Between the three jaws of a gripper, something must close off the drive from chips and stop the fixed centre tube from turning or dropping out. Design that closing piece. Take its outer face as zero, heights going inward.

It sits in a recess of the body: 50.5 mm round, with three lobes 16.5 mm wide reaching radius 35.75 at 30°, 150° and 270°. The recess's floor, on which the piece rests, is at 2.28 mm. On those lines the body has M4 threads at radius 20, for countersunk screws with 8.96 mm heads, and ejector holes of 6.8 mm at radius 29, which must stay open.

The jaws slide over the inner side, and the drive also stops there, both at 2.5 mm. Neither may touch.

The tube ends at zero. It is 16.5 mm outside and 13 mm inside, with end slots 6.4 wide and 2.6 deep at 90°, 210° and 330°.

No gap may pass a 1 mm wire. Coolant mist is possible. Quantity: 500 a year.

This is a flat cover with little load, so it is laser-cut from brushed 304 sheet, which stands the mist without a coating. The 2.28 mm thickness leaves 0.22 mm under the jaws and the drive.

The outline is a 50 mm disc with three lobes to radius 35.5, 0.25 mm clear of the recess all round. The lobes carry the ejector holes.

The centre hole is 17.4 mm, a gap of 0.45 mm round the tube. Three tabs, 5.8 mm wide, reach in to radius 7.5. They enter the tube's slots with 0.3 mm each side and stay outside its 13 mm bore, so the passage is clear.

The screw heads are slightly taller than the sheet. A plain countersink would end in a knife edge, so the holes are 5.2 mm, which leaves a 0.4 mm land. The body's threads need a small countersink to match.

The part in FreeCAD (millimetres):

```python
"""Centre plate."""

import math
import FreeCAD as App
import Part
from FreeCAD import Vector

ARM_ANGLES = (90, 210, 330)
WEB_ANGLES = (30, 150, 270)
PUSHER_D = 6.8
PUSHER_AT = 29
SCREW_D = 4
PLATE_SCREW_AT = 20
COUNTERSINK_D = 2.24 * SCREW_D
PLATE_CLEAR = 5.2  # leaves a land under the plate's countersink; the housing is countersunk to it, clear of the head
PLATE_D = 50
PLATE_T = 2.28  # stock sheet
LOBE_R, LOBE_AT, LOBE_ROOT = 8, 27.5, 1
PLATE_HOLE_D = 17.4
TAB_W, TAB_R = 5.8, 7.5


def polar(radius, angle):
    return radius * math.cos(math.radians(angle)), radius * math.sin(math.radians(angle))


def around(radius, angles, z=0):
    """Places on a circle, each with its x pointing outward."""
    return [App.Placement(Vector(*polar(radius, a), z), App.Rotation(Vector(0, 0, 1), a)) for a in angles]


def arc(place, start, middle, end):
    return Part.Arc(*[place.multVec(Vector(*p, 0)) for p in (start, middle, end)]).toShape()


def line(place, start, end):
    return Part.LineSegment(*[place.multVec(Vector(*p, 0)) for p in (start, end)]).toShape()


def plate_outline():
    """The disc with its three lobes."""
    radius = PLATE_D / 2
    side = math.sqrt(radius ** 2 - LOBE_R ** 2)
    # centre of the root fillet, and the angle where it meets the disc
    root_y = LOBE_R + LOBE_ROOT
    root_x = math.sqrt((radius + LOBE_ROOT) ** 2 - root_y ** 2)
    root_angle = math.degrees(math.atan2(root_y, root_x))
    to_corner = Vector(side - root_x, LOBE_R - root_y, 0).normalize() * LOBE_ROOT
    mid_x, mid_y = root_x + to_corner.x, root_y + to_corner.y
    edges = []
    for place in around(0, WEB_ANGLES):
        edges += [
            arc(place, polar(radius, -root_angle), (mid_x, -mid_y), (root_x, -LOBE_R)),
            line(place, (root_x, -LOBE_R), (LOBE_AT, -LOBE_R)),
            arc(place, (LOBE_AT, -LOBE_R), (LOBE_AT + LOBE_R, 0), (LOBE_AT, LOBE_R)),
            line(place, (LOBE_AT, LOBE_R), (root_x, LOBE_R)),
            arc(place, (root_x, LOBE_R), (mid_x, mid_y), polar(radius, root_angle)),
            arc(place, polar(radius, root_angle), polar(radius, 60), polar(radius, 120 - root_angle)),
        ]
    return Part.Face(Part.Wire(edges))


def plate_window():
    """The plate's centre hole, with three tabs that keep the tube from turning."""
    radius = PLATE_HOLE_D / 2
    tip_angle = math.degrees(math.asin(TAB_W / 2 / TAB_R))
    base_angle = math.degrees(math.asin(TAB_W / 2 / radius))
    edges = []
    for place in around(0, ARM_ANGLES):
        edges += [
            line(place, polar(radius, -base_angle), polar(TAB_R, -tip_angle)),
            arc(place, polar(TAB_R, -tip_angle), (TAB_R, 0), polar(TAB_R, tip_angle)),
            line(place, polar(TAB_R, tip_angle), polar(radius, base_angle)),
            arc(place, polar(radius, base_angle), polar(radius, 60), polar(radius, 120 - base_angle)),
        ]
    return Part.Face(Part.Wire(edges))


plate = plate_outline().extrude(Vector(0, 0, PLATE_T))
plate = plate.cut(plate_window().extrude(Vector(0, 0, PLATE_T)))
for a in WEB_ANGLES:
    plate = plate.cut(Part.makeCylinder(PUSHER_D / 2, PLATE_T, Vector(*polar(PUSHER_AT, a), 0)))
    screw_at = Vector(*polar(PLATE_SCREW_AT, a), 0)
    plate = plate.cut(Part.makeCylinder(PLATE_CLEAR / 2, PLATE_T, screw_at))
    # 90 degree countersink, open at the bottom face
    sink_depth = (COUNTERSINK_D - PLATE_CLEAR) / 2
    plate = plate.cut(Part.makeCone(COUNTERSINK_D / 2, PLATE_CLEAR / 2, sink_depth, screw_at))

result = plate
Part.show(result)
```
